Robot joint housing, two per arm, 600 a year. Main axis z, with z = 0 at the front where the output turns.

- From the front comes a drive with a rim 131 across, which seats at z = -48 on twelve M5 screws on a 120 circle and a 3 mm pin between two of them. Behind the rim the motor is 101 across, and from z = -70 back 13 mm beside it must stay free for leads.
- A circuit board 120 across lies at z = -138. At each of the cover's six screws, which stand at 30° from the link's side and every 60° from there, its edge is notched at least 10.5 wide and in to 51 from the main axis, so that lugs and the cover's posts can pass.
- Square to z, at z = -78.5, a neighbouring link enters: spigot 124, shoulder 88 from the main axis, twelve M4 threads 82 from it, and one 3 mm pin. A rubber band 12 wide will hide those screws; the link is 136 across.
- A cover closes the back on six M3 screws on a 112 circle.

It carries 281 N·m all day, in dust and splashes. Keep it light.

The shape is a tee with a large cavity, so machining it from solid would waste most of the block. At 600 a year a sand casting in A356 with a core is the better start. Only seats, faces and threads are milled.

The barrel is 138 mm outside with 5 mm walls behind the drive, which gives a 128 mm room: 13.5 mm beside the motor for the leads. A 17 mm thick shoulder carries the twelve M5 threads. The pin's hole is 0.1 mm large, because the bore does the centring.

The branch has a 124 mm socket with countersunk screw holes under a band seat 1.5 mm deep. Its section modulus is 56,000 mm³, so 281 N·m gives 5 MPa before the holes. Casting practice sets the wall, not stress.

The back is cut at 10°, lower on the side away from the branch, which opens the board to hand and tools. Six lugs inside the wall take the cover's screws.

The part in build123d (millimetres):

```python
"""Shoulder housing."""

import math
from functools import cache
from build123d import *

THREAD = {2.5: 0.45, 3: 0.5, 4: 0.7, 5: 0.8, 6: 1, 8: 1.25, 10: 1.5, 12: 0.75, 20: 1.5, 25: 1.5}  # pitches; from M12 on they are fine
CORE = {2.5: 2.05, 3: 2.5, 4: 3.3, 5: 4.2, 6: 5, 8: 6.8, 10: 8.5, 12: 11.25}  # tap drills
CLEAR = {2.5: 2.9, 3: 3.4, 4: 4.5, 5: 5.5, 6: 6.6, 8: 9}
COUNTERBORE = {2.5: 5, 3: 6, 4: 8, 5: 9.5, 6: 11, 8: 14}
SUNK_HEAD = 2.24  # ISO 10642: head diameter over thread diameter
SINK = 0.1  # a countersunk head lies this far under a round face
SLIP = 0.06  # play of a spigot or a bonded seat, taken off the shaft
CLOCK_PLAY = 0.1
LEAD = 0.5  # lead-in chamfer
FINE_CORD = 1
FACE_LAND = 0.5
GAP = 1.5  # between a housing's front and the next link
BAND_THICK = 1.5
CORE_BLEND = 2.5  # inside corners of the castings
SLANT = 10  # of the parting between housing and cap
LUG_WIDE = 7.5
LUG_LONG = 15
LIMITER_LONG = 5
CAP_SCREW_LONG = 12
SPLINE_Z = -0.5
BEARING_WIDE = 7
WAVE_HIGH = 1.6
SPIRAL_GROOVE = 0.9
SPIRAL_EDGE = 1
PLATE_THICK, PILOT = 9, 1.5  # end plate and its pilot
SHIM = 0.5
BOARD_THICK = 1.6
CARRIER_THICK = 4
SPACER = 3
SIGNAL = 1.4
SIGNAL_PLUG = 2
BEND_RATIO = 3.2  # a cable's bending radius over its diameter
KEY_PIN = 3
DRIVE_PIN_PROUD = 3


class Cable:
    """A kind of cable in the arm, with its plug: its cores lie side by side at a socket, and in a bundle elsewhere."""

    def __init__(self, core, pitch, plug, axis, bundle, colours):
        self.core, self.plug, self.axis, self.bundle, self.colours = core, plug, axis, bundle, colours
        self.row = [(k - (len(bundle) - 1) / 2) * pitch for k in range(len(bundle))]
        self.turn = BEND_RATIO * core


TRUNK = Cable(3.2, 7.2, 13, 4.2, [(-1.7, 1.3), (1.7, 1.3)], ("red", "black"))
BUS = Cable(2.5, 0, 2, 2.2, [(0, -2.2)], ("violet",))


class Seat:
    """A socket on a spigot, held by a ring of radial countersunk screws."""

    def __init__(self, outside, spigot, screw, length, count):
        self.outside, self.spigot, self.screw, self.length, self.count = outside, spigot, screw, length, count
        self.angles = [(k + 0.5) * 360 / count for k in range(count)]
        self.tapped = length + SINK + 1 - (outside - spigot) / 2


class Joint:
    """One size of joint. z points to the output and starts at the housing's front; x points along the branch."""

    def __init__(self, **sizes):
        self.__dict__.update(sizes)
        self.neck = self.barrel - 2  # the branch's diameter
        self.seat = Seat(self.neck - 2 * BAND_THICK, *self.socket)
        self.mid = GAP + self.band / 2  # middle of the band and its screws
        self.top = GAP + self.band + 1  # front of the output flange
        self.cross = self.mid - self.out  # where the branch's axis crosses
        self.end = self.cross - self.cap  # top of the cap
        self.mouth = self.branch + self.band / 2  # end of the branch
        self.room = self.barrel / 2 - self.wall
        self.ring_z = SPLINE_Z - self.spline_wide  # crossed roller bearing
        self.recess = self.front_ring + 1.8 * FINE_CORD  # in the circular spline, for the flange's pilot
        self.rear_ring = self.hat_bore + 2 * FACE_LAND  # bore of the O-ring behind the reducer
        self.hat_z = self.ring_z - self.ring_wide
        self.case_z = self.hat_z - self.hat_thick
        self.shoulder_z = self.case_z - self.case_flange
        self.ledge_z = self.shoulder_z - 3 * self.bolt - 3  # back of the housing's shoulder
        self.floor_z = self.shoulder_z + 1.5  # inside the motor case
        self.stack_z = self.floor_z - 1 - self.winding
        self.coil_z = self.stack_z - self.stack - self.winding
        self.pilot_z = self.coil_z - 2  # front of the end plate
        self.rear_z = self.pilot_z - SPIRAL_EDGE - SPIRAL_GROOVE  # front of the rear bearing
        self.lip_z = self.floor_z + BEARING_WIDE + WAVE_HIGH  # the wave spring bears on the motor case here
        self.plate_z = self.pilot_z - PILOT
        self.brake_z = self.plate_z - PLATE_THICK
        self.pillar = self.brake_long + 12
        self.carrier_z = self.brake_z - SHIM - self.pillar
        self.reader_z = self.carrier_z + BOARD_THICK
        self.code_z = self.carrier_z + 4  # face of both encoder rings
        self.spacer_z = self.carrier_z - CARRIER_THICK
        self.board_z = self.spacer_z - SPACER
        self.parts_z = self.board_z - BOARD_THICK  # the board's face that carries the parts
        self.tube_z = self.top + self.nut[1] + LEAD  # front of the cable tube
        self.spline_seat = self.ring_z - 1.5 * self.bolt + self.spline_screw  # the heads of the output flange's screws lie here
        self.nose = self.journal - 2
        self.pillar_shim = math.ceil(self.small)
        self.track = self.tube_bearing / 2 + 5  # the motor's encoder ring begins at this radius
        self.reader = 2 * self.track + 20
        self.reader_circle = self.reader - 6
        self.bolt_angles = [k * 360 / self.bolts for k in range(self.bolts)]
        self.pillar_angles = (self.pillar_angle, 180 - self.pillar_angle, 180 + self.pillar_angle, -self.pillar_angle)
        self.side = 1 if self.in_tube is not self.in_lane else -1  # the tube's supply socket lies on this side of the axis
        self.bus_r = self.board_hole / 2 + 1 + BUS.plug  # mouth of the tube's bus socket
        self.port_r = self.lead_r - BEND_RATIO * SIGNAL - SIGNAL_PLUG  # mouths of the encoder's and the thermistor's sockets

    def rim_z(self, x):
        return self.end + self.skirt - x * math.tan(math.radians(SLANT))

    def lugs(self):
        """Where the cap's posts stand on the housing."""
        spots = [polar(self.cap_circle / 2, a) for a in self.cap_angles]
        return [(x, y, round(self.rim_z(x) + 1.5, 1)) for x, y in spots]


SHOULDER = Joint(
    name="Shoulder", barrel=138, out=86, branch=82, cap=80, band=12, blend=4, skirt=20, corner=6,
    cap_circle=112, cap_angles=(30, 90, 150, 210, 270, 330), cap_screw=3, cap_wall=3,
    wall=5, socket=(124, 4, 12, 12), throat=109,
    size=32, teeth=81.3, spline=106, spline_wide=15.5, spline_circle=94, ring=131, ring_wide=22, ring_circle=120, race=5, hat_thick=4, hat_bore=108, front_ring=82,
    bolt=5, bolts=12, ring_screw=40, spline_screw=30,
    case=101, case_flange=6, stator=85, stack=30, winding=5.5, rim=2.2, air=63, rotor=51, wire=2,
    journal=40, bearing=52, seal=47, nose_seal=48, shaft_bore=32, tube=28, tube_seat=25, tube_bore=20, tube_bearing=32, nut=(30, 3.5),
    wave_thick=1.2, wave_free=2.8, preload=350,
    brake=80, brake_long=17, small=4, brake_screw=25, pillar_circle=91, pillar_angle=30,
    board=120, board_hole=20, pad=(20.5, 26.5, 15, 25), lane=55.5, lead_r=48.5, in_tube=TRUNK, in_lane=TRUNK,
    ratio=120, average=281, gear_peak=459, tilt=450, motor_torque=3.2, motor_peak=9, rpm=2700, brake_torque=3.5, rated=281, peak=400, speed=120)
FLIP = Rot(180, 0, 0)
UP, DOWN = (Align.CENTER, Align.CENTER, Align.MIN), (Align.CENTER, Align.CENTER, Align.MAX)


def polar(r, angle):
    return r * math.cos(math.radians(angle)), r * math.sin(math.radians(angle))


def circle_of(d, z, angles):
    """Places on a bolt circle."""
    return [Pos(*polar(d / 2, a), z) for a in angles]


def radial(r, angles, z=0):
    """Places round a cylinder, each with its z pointing outward."""
    return [Rot(0, 0, a) * Pos(r, 0, z) * Rot(0, 90, 0) for a in angles]


def outline(points, plane=Plane.XY):
    """A closed sketch. A third number with a point is the radius of the arc that leads to it."""
    with BuildSketch(plane) as sketch:
        with BuildLine():
            for a, b in zip(points, points[1:] + points[:1]):
                RadiusArc(a[:2], b[:2], b[2]) if len(b) > 2 else Line(a[:2], b[:2])
        make_face()
    return sketch.sketch


def section(points):
    """Half the section of a round piece, as (radius, z)."""
    return outline(points, Plane.XZ)


def turned(points):
    with BuildPart() as part:
        revolve(section(points), Axis.Z)
    return part.part


def drill(d, depth):
    """A hole that goes down from each current place."""
    Cylinder(d / 2, depth, align=DOWN, mode=Mode.SUBTRACT)


def tap(d, depth):
    """A blind thread, drilled two pitches deeper."""
    drill(d, depth)
    drill(CORE[d], depth + 2 * THREAD[d])


def socket_holes(seat, place):
    """Countersunk holes through a socket's wall."""
    head, hole, deep = SUNK_HEAD * seat.screw / 2 + SINK, CLEAR[seat.screw] / 2, (seat.outside - seat.spigot) / 2 + 1
    sunk = turned([(0, 0.1), (head + 0.1, 0.1), (hole, hole - head), (hole, -deep), (0, -deep)])
    with Locations([place * spot for spot in radial(seat.outside / 2, seat.angles)]):
        add(sunk, mode=Mode.SUBTRACT)


def key_slot(j, place):
    """The open slot in a socket that takes the spigot's pin. The spigot comes in along the place's z."""
    with Locations(place * Pos(j.seat.spigot / 2 + 2, 0, KEY_PIN / 2 + LEAD)):
        Box(7, KEY_PIN + SLIP, j.band, align=DOWN, mode=Mode.SUBTRACT)


def socket_section(j, z, way=1):
    """A joint's socket from the foot of the band's groove to its floor; the mouth is at z and the socket runs the given way."""
    root, bore = j.seat.outside / 2, j.seat.spigot / 2
    return [(r, z + way * h) for r, h in ((j.neck / 2, j.band), (root, j.band), (root, 0), (bore + LEAD, 0), (bore, LEAD), (bore, j.band + 1))]


def branch_frame(j):
    """z runs out along the branch from the barrel's axis; x points to the output."""
    return Location(Plane((0, 0, j.cross), x_dir=(0, 0, 1), z_dir=(1, 0, 0)))


def drive_pin(j, z):
    """Between the first two screws of the outer ring."""
    return circle_of(j.ring_circle, z, [180 / j.bolts])[0]


def rim_plane(j):
    """The housing's slanted back face; z points into the cap."""
    return Plane(Pos(0, 0, j.rim_z(0)) * Rot(0, SLANT, 0) * FLIP)


@cache
def housing_skin(j, stock=0):
    """Barrel and branch with their blend. Stock lengthens both for the foundry."""
    with BuildPart() as skin:
        with Locations((0, 0, stock)):
            Cylinder(j.barrel / 2, stock - j.end + 10, align=DOWN)
        with Locations(branch_frame(j) * Rot(0, 0, 180)):
            Cylinder(j.neck / 2, j.mouth + stock, align=UP)
        fillet([e for e in skin.edges() if e.geom_type not in (GeomType.LINE, GeomType.CIRCLE)], j.blend)
        split(bisect_by=rim_plane(j).offset(stock), keep=Keep.BOTTOM)
    return skin.part


@cache
def housing_room(j):
    """What the core leaves behind the shoulder and in the branch."""
    with BuildPart() as room:
        with Locations(branch_frame(j) * Rot(0, 0, 180)):
            bore = Cylinder(j.seat.spigot / 2 - 3.5, j.mouth + 5, align=UP)
        with Locations(Rot(0, 0, 180)):  # the barrel's wall runs on across the branch, round the bearing
            Cylinder(j.barrel / 2, -j.end, align=DOWN, mode=Mode.SUBTRACT)
        fillet([e for e in room.edges() if e.geom_type not in (GeomType.LINE, GeomType.CIRCLE)], CORE_BLEND)
        add(bore - Pos(0, 0, j.ledge_z) * Solid.make_cylinder(j.barrel, -j.ledge_z))
        revolve(section([(0, j.ledge_z + 1), (j.room - 4, j.ledge_z + 1), (j.room, j.ledge_z - 3, 4), (j.room, j.end - 5), (0, j.end - 5)]), Axis.Z)
        for angle, (x, y, z) in zip(j.cap_angles, j.lugs()):
            with BuildSketch(Plane.XY.offset(z + LUG_LONG)) as lug:  # for a cap screw, with its fillets to the wall
                Circle(j.room + 1)
                Circle(j.room, mode=Mode.SUBTRACT)
                with Locations(Pos(x, y) * Rot(0, 0, angle) * Pos(10, 0)):
                    SlotCenterToCenter(20, LUG_WIDE)
                fillet([v for v in lug.vertices() if abs(math.hypot(v.X, v.Y) - j.room) < 0.001 and math.hypot(v.X - x, v.Y - y) < 15], CORE_BLEND)
                with Locations((x, y)):
                    Circle(LUG_WIDE + 5, mode=Mode.INTERSECT)
            extrude(amount=-60, mode=Mode.SUBTRACT)
    return room.part


def post_d(j):
    return COUNTERBORE[j.cap_screw] + 2.6


@cache
def make_housing(j):
    """Cast tee: the drive lies in the barrel, the branch is the socket for the neighbouring link."""
    socket = branch_frame(j) * Pos(0, 0, j.branch) * FLIP
    with BuildPart() as tee:
        add(housing_skin(j))
        chamfer([e for e in tee.edges().filter_by(GeomType.CIRCLE) if abs(e.center().Z) < 0.01], 1)
        add(housing_room(j), mode=Mode.SUBTRACT)
        revolve(section([(0, 0), (j.ring / 2 + LEAD, 0), (j.ring / 2, -LEAD), (j.ring / 2, j.shoulder_z), (j.throat / 2, j.shoulder_z), (j.throat / 2, j.ledge_z), (0, j.ledge_z)]), Axis.Z, mode=Mode.SUBTRACT)
        with Locations(circle_of(j.ring_circle, j.shoulder_z, j.bolt_angles)):
            tap(j.bolt, 2 * j.bolt + 1)
        with Locations(drive_pin(j, j.shoulder_z)):
            drill(KEY_PIN + CLOCK_PLAY, DRIVE_PIN_PROUD + LEAD)
        with Locations(socket):
            add(turned([(j.barrel, j.band / 2), *socket_section(j, -j.band / 2)[1:], (0, j.band / 2 + 1), (0, -j.band), (j.barrel, -j.band)]), mode=Mode.SUBTRACT)
        socket_holes(j.seat, socket)
        key_slot(j, socket)
        with Locations([Pos(*lug) * FLIP for lug in j.lugs()]):
            Cylinder(post_d(j) / 2 + 0.2, 6, align=UP, mode=Mode.SUBTRACT)  # spot face, which also centres the cap's post
            tap(j.cap_screw, CAP_SCREW_LONG - LIMITER_LONG + 1)
    return tee.part


result = make_housing(SHOULDER)
```
